- The fixed half of a microscope's objective turret: the turret disc turns on it, and it rides on the focus carriage.
- Datum: the carriage's sloping top face and the turret's axis, which is square to it; mm. The light path leans 20° to that axis.
- Carriage: 3 mm dowels, 5 proud, at (±21, -13); M3 threads at (±21, -6). Nothing of it lies under the stud or the detent cup, whose ends reach 2.8 and 2.3 mm below z = 0.
- Disc: its flat race is at z = 7. Between it and this part run 18 steel balls of 3 mm on a 61 mm circle. Its skirt, 64 mm inside, reaches down to z = 4.5.
- Stud: M5 thread, 6 mm shoulder 12 long. Its head must be at z = 18.7, where a spring presses the disc down with 25 N.
- Detent: a 6.00 mm cup, 9 long, at 24.5 mm radius and 45°, its rim just below the disc.
- Light: a 14 mm beam crosses z = 0 at y = -13.1 and z = 7 at y = -15.6.
- Turning puts up to 0.3 N m on it. Spills possible. 400 a year.

The heights follow from the neighbours. With the disc's race at 7 mm and 3 mm balls, the track lies at 4 mm. The stud's head at 18.7 mm less its 12 mm shoulder puts the top face at 6.7 mm, which also leaves 0.3 mm under the disc.

- **Track:** a 66 mm flange with a 57.96 mm spigot inside the balls. The balls' inner circle is 58 mm, so the spigot centres them.
- **Light hole:** 18 mm, drilled square to the face. The leaning beam is 14.9 mm long in section and shifts 2.4 mm through the thickness, so 17.3 mm is enough and no tilted drilling is needed.
- **Dowels:** 3.03 mm holes slip over the pins and place the turret. They are 42 mm apart, so 0.3 N m puts only about 7 N on each.
- **Detent:** a 5.97 mm hole grips the 6.00 mm cup.
- **Screws:** the M3 heads are sunk 3.3 mm, clear of the turning disc.

It is turned from 6061, which keeps the lifted weight down, and hard anodised against wear from the steel balls. The sizes hold after anodising. A layer 0.05 mm thick closes a hole by about 0.05 mm, and a 3.03 mm hole would no longer pass its pin, so the dowel, detent and M5 holes are plugged in the bath and the spigot is first turned to 57.91 mm.

CAD program (build123d, mm):

```python
"""Turret seat."""

import math
from build123d import *

CLEAR = {2.5: 2.9, 3: 3.4, 4: 4.5, 6: 6.6}  # screw clearance holes
SINK = {3: 6, 4: 8}  # counterbores for cap screws
TIGHT = -0.03
EASY = 0.03


def pairs(*places):
    return [(side * x, *rest) for x, *rest in places for side in (-1, 1)]


def polar(r, angle):
    return r * math.cos(math.radians(angle)), r * math.sin(math.radians(angle))


RACE_D = 61
BALL = 3
DISC_UNDER = -12
SEAT_UNDER = -19
SEAT_T = 6.7
DETENT_R = 24.5
DETENT_D = 6
SEAT_DOWELS = pairs((21, -13))
PIN_D = 3
SEAT_HOLES, SEAT_SINK, SEAT_LIGHT, SEAT_LIGHT_D = pairs((21, -6)), 3.3, (0, -14.5), 18
SEAT = ([(65, 0), (66, 0.5), (66, DISC_UNDER - BALL - SEAT_UNDER), (RACE_D - BALL - 0.04, DISC_UNDER - BALL - SEAT_UNDER), (RACE_D - BALL - 0.04, SEAT_T)], [(5, 0), (5, SEAT_T)])


def turned(outside, bore=()):
    """A round piece. A bore that ends on diameter 0 is blind."""
    first, last = outside[0][1], outside[-1][1]
    inside = [*bore, (0, last)] if bore and bore[-1][0] == 0 else bore or [(0, first), (0, last)]
    with BuildPart() as piece:
        with BuildSketch(Plane.XZ):
            Polygon(*[(d / 2, z) for d, z in dict.fromkeys([*outside, *inside[::-1]])], align=None)
        revolve(axis=Axis.Z)
    return piece.part


with BuildPart() as seat:
    add(turned(*SEAT))
    with Locations((0, 0, SEAT_T)):
        with Locations(SEAT_LIGHT):
            Hole(SEAT_LIGHT_D / 2)
        with Locations(polar(DETENT_R, 45)):
            Hole((DETENT_D + TIGHT) / 2)
        with Locations(*SEAT_DOWELS):
            Hole((PIN_D + EASY) / 2)
        with Locations(*SEAT_HOLES):
            CounterBoreHole(CLEAR[3] / 2, SINK[3] / 2, SEAT_SINK)

result = seat.part
```
